We need the main side member of a small brick-built robot, 40,000 a year. It fills one 8 mm row between a motor unit on its inner side and a beam on its outer side.

Measure from the grid line at its front end and from its underside. All cross axes lie 5.8 mm up. Pins to the beam are at 24 and 64 mm, pins to the motor unit at 40 and 48. The wheel axle turns at 56 and a countershaft at 72. Axles are 4.78 mm cross section with 1.84 mm arms. Pins are 4.8 mm, with a 6.0 × 0.75 mm collar at one face and a snap lip at the other.

Plates clutch the first four stud places from above and below (studs 4.88 × 1.7 mm, bricks 9.6 mm high). The countershaft presses its hole with up to 20 N. Pupils assemble it by hand, indoors, and reuse it in other builds.

The last axis lies at 72 mm, and a full stud place has to close the end, so the rail is ten studs: 79.8 × 7.8 × 9.6 mm, 0.1 mm inside the grid all round.

It is injection moulded in ABS, which grips studs and lets go again. Walls are 1.5 mm and leave a 4.8 mm channel for 4.88 mm studs, with 3.2 mm pegs between them. The channel is straight for its first 2 mm, where it grips, and drafted above.

All nine grid positions get a 4.9 mm hole, so pupils can pin it anywhere. Counterbores of 6.2 × 0.8 mm take collars and lips. Each hole has a 1.0 mm wall, carried up to the roof so that the core draws. The wall's lowest point is 2.35 mm up, clear of a stud below. Two slides form the holes from both sides.

If 20 N bears on one axle arm over only 1 mm of length, the pressure is 20 / 1.84 = 11 MPa, which ABS stands.

The model, in FreeCAD:

```python
"""Rail, its length along y about its middle, z up from its underside.

The grid line at its front end, from which the brief measures, lies at y = -40.
"""

import FreeCAD as App
import Part
from FreeCAD import Vector
from math import radians, tan

PITCH = 8.0
PLAY = 0.1                                  # off each side of a piece
BRICK = 9.6
WALL, ROOF = 1.5, 1.2
DRAFT = 0.5                                 # degrees, on walls along the pull
STUD_D, STUD_H, STUD_BORE, STUD_EDGE = 4.88, 1.7, 3.0, 0.2
SOCKET_H = 2.0                              # the straight part that grips a stud
PEG_D = 3.2
PEG_WEB = 1.0
HOLE_D, HOLE_Z, HOLE_BOSS = 4.9, 5.8, 6.9
CBORE_D, CBORE_H = 6.2, 0.8


def span(studs):
    """Outside length of a piece of so many studs."""
    return studs * PITCH - 2 * PLAY


WIDTH = span(1)
CHANNEL = WIDTH - 2 * WALL
RAIL_STUDS = 10
SLOPE = tan(radians(DRAFT))


def drafted_block(width, length, height, draft=DRAFT):
    """A block standing on the origin, its four sides leaning inwards by the draft."""
    x, y, lean = width / 2, length / 2, height * tan(radians(draft))
    wedge = Part.makeWedge(-x, 0, -y, -y + lean, -x + lean,
                           x, height, y, y - lean, x - lean)
    return wedge.rotated(Vector(0, 0, 0), Vector(1, 0, 0), 90)


def stud(bore=0):
    body = Part.makeCylinder(STUD_D / 2, STUD_H)
    top = [e for e in body.Edges
           if abs(e.BoundBox.ZMin - STUD_H) < 1e-4 and abs(e.BoundBox.ZMax - STUD_H) < 1e-4]
    body = body.makeFillet(STUD_EDGE, top)
    if bore:
        body = body.cut(Part.makeCylinder(bore / 2, STUD_H))
    return body


def pin_hole():
    """The counterbored hole across a brick or beam, along x about its middle.

    Its draft is less than an axle can tilt, so that one through rail and beam bears at their outer ends, 14 apart.
    """
    seat, out = WIDTH / 2 - CBORE_H, WIDTH / 2 + 1
    axis = Vector(1, 0, 0)
    bore = Part.makeCone(HOLE_D / 2, HOLE_D / 2 + seat * SLOPE, seat, Vector(0, 0, 0), axis)
    cbore = Part.makeCone(CBORE_D / 2, CBORE_D / 2 + (out - seat) * SLOPE, out - seat, Vector(seat, 0, 0), axis)
    half = bore.fuse(cbore)
    return half.fuse(half.rotated(Vector(0, 0, 0), Vector(0, 0, 1), 180))


def hole_web(top):
    """The wall round a pin hole, carried up into the roof so that the core draws."""
    r, rise = HOLE_BOSS / 2, top - HOLE_Z
    width = CHANNEL + WALL                  # ends inside the walls
    x = -width / 2
    left, right = Vector(x, -r, HOLE_Z), Vector(x, r, HOLE_Z)
    arc = Part.Arc(left, Vector(x, 0, HOLE_Z - r), right).toShape()
    sides = Part.makePolygon([right, Vector(x, r + rise * SLOPE, top), Vector(x, -r - rise * SLOPE, top), left])
    return Part.Face(Part.Wire([arc] + sides.Edges)).extrude(Vector(width, 0, 0))


def channel(y0, y1, z0, z1):
    """The room in a one-stud brick: straight where it grips, drafted above."""
    grip = Part.makeBox(CHANNEL, y1 - y0, SOCKET_H, Vector(-CHANNEL / 2, y0, z0))
    above = drafted_block(CHANNEL, y1 - y0, z1 - z0 - SOCKET_H)
    return grip.fuse(above.translated(Vector(0, (y0 + y1) / 2, z0 + SOCKET_H)))


def peg(height):
    """The peg between two studs of a one-stud brick, webbed to both walls above the studs."""
    r, rise = PEG_D / 2, height - SOCKET_H
    grip = Part.makeCylinder(r, SOCKET_H)
    above = Part.makeCone(r, r + 2 * rise * SLOPE, rise, Vector(0, 0, SOCKET_H))
    web = drafted_block(CHANNEL + WALL / 2, PEG_WEB, rise - 0.4, -2 * DRAFT)
    return grip.multiFuse([above, web.translated(Vector(0, 0, SOCKET_H + 0.2))])


def row(shape, count, z=0):
    """Copies of a shape along y, a pitch apart about the middle."""
    return [shape.translated(Vector(0, (i - (count - 1) / 2) * PITCH, z)) for i in range(count)]


inside = span(RAIL_STUDS) / 2 - WALL
post = hole_web(BRICK - ROOF / 2).fuse(peg(HOLE_Z))

part = drafted_block(WIDTH, span(RAIL_STUDS), BRICK)
part = part.cut(channel(-inside, inside, 0, BRICK - ROOF))
part = part.multiFuse(row(post, RAIL_STUDS - 1))
part = part.cut(row(pin_hole(), RAIL_STUDS - 1, HOLE_Z))
part = part.multiFuse(row(stud(STUD_BORE), RAIL_STUDS, BRICK))

result = part.removeSplitter()
Part.show(result)
```
